Two clamps hold the root of a drone's spray lance. Their lower halves exist; the upper half is wanted.

- Lance: carbon tube, 22 mm outside. Its axis is the datum.
- Lower half: 38 mm wide, 18 mm along the tube, with a half-round boss, 29 mm across, that goes on 8 mm further forward. Its top is 0.5 mm below the axis, with M3 threads 12 mm deep at 14.5 mm to either side.
- Room: posts from 23 mm to either side, a tray 24.5 mm above.
- Jet recoil pushes 50 N along the tube, shared by two clamps. The overhanging lance lifts the rear clamp with up to 100 N in a hard landing.
- Carbon must not be crushed at an edge.
- 200 a year, wet surroundings.

Carbon dislikes a hard edge, so the cap follows the lower half's full length: an 18 mm body and an 8 mm half boss, which together support 26 mm of tube.

The bore fits the tube, and the lower face stops 0.5 mm above the axis. The 1 mm gap keeps the two M3 screws pulling on the tube. At a modest 500 N each and a friction of 0.15, the grip is about 300 N, against 25 N of recoil, and their 1 kN of pull is ten times the lift.

The top is 15 mm above the axis, which leaves 4 mm over the tube and 9.5 mm under the tray. Counterbores of 6.5 mm sink the heads to 6 mm above the axis, so a 16 mm screw bites 9.5 mm. The shoulders are rounded by 8 mm. It is milled from 6061, profiled on its side and faced round the boss. It is then anodised black, bore included, since wet carbon corrodes bare aluminium that touches it.

The model, in build123d:

```python
"""Lance cap."""

from build123d import *

CLEAR = {3: 3.4, 4: 4.3, 6: 6.4}
COUNTERBORE = 6.5  # for M3 heads
SPLIT = 0.5  # each half of a clamp stands this far off the tube's axis
LANCE_D = 22
LANCE_SEAT_W = 38
LANCE_SEAT_T = 18
LANCE_CAP_H = 15
LANCE_CAP_SCREW = 14.5
LANCE_CAP_LEDGE = 6
LANCE_BOSS = (29, 8)
DOWN = (Align.CENTER, Align.CENTER, Align.MAX)
ABOVE = (Align.CENTER, Align.MIN)
BOTH = (1, -1)


def drill(d, depth):
    Cylinder(d / 2, depth, align=DOWN, mode=Mode.SUBTRACT)


def clamp_boss(half):
    """Half of the round boss on a lance clamp's front."""
    with BuildSketch(Plane.XZ.offset(LANCE_SEAT_T / 2)) as boss:
        Circle(LANCE_BOSS[0] / 2)
        Circle(LANCE_D / 2, mode=Mode.SUBTRACT)
        with Locations((0, half * (SPLIT + LANCE_D))):
            Rectangle(LANCE_SEAT_W, 2 * LANCE_D, mode=Mode.INTERSECT)
    return boss.sketch


with BuildPart() as cap:
    with BuildSketch(Plane.XZ) as view:
        with Locations((0, SPLIT)):
            Rectangle(LANCE_SEAT_W, LANCE_CAP_H - SPLIT, align=ABOVE)
        fillet(view.vertices().group_by(Axis.Y)[-1], 8)
        Circle(LANCE_D / 2, mode=Mode.SUBTRACT)
    extrude(amount=LANCE_SEAT_T / 2, both=True)
    extrude(clamp_boss(1), LANCE_BOSS[1])
    with Locations(*[(side * LANCE_CAP_SCREW, 0, LANCE_CAP_H) for side in BOTH]):
        drill(CLEAR[3], LANCE_CAP_H)
        drill(COUNTERBORE, LANCE_CAP_H - LANCE_CAP_LEDGE)

result = cap.part
```
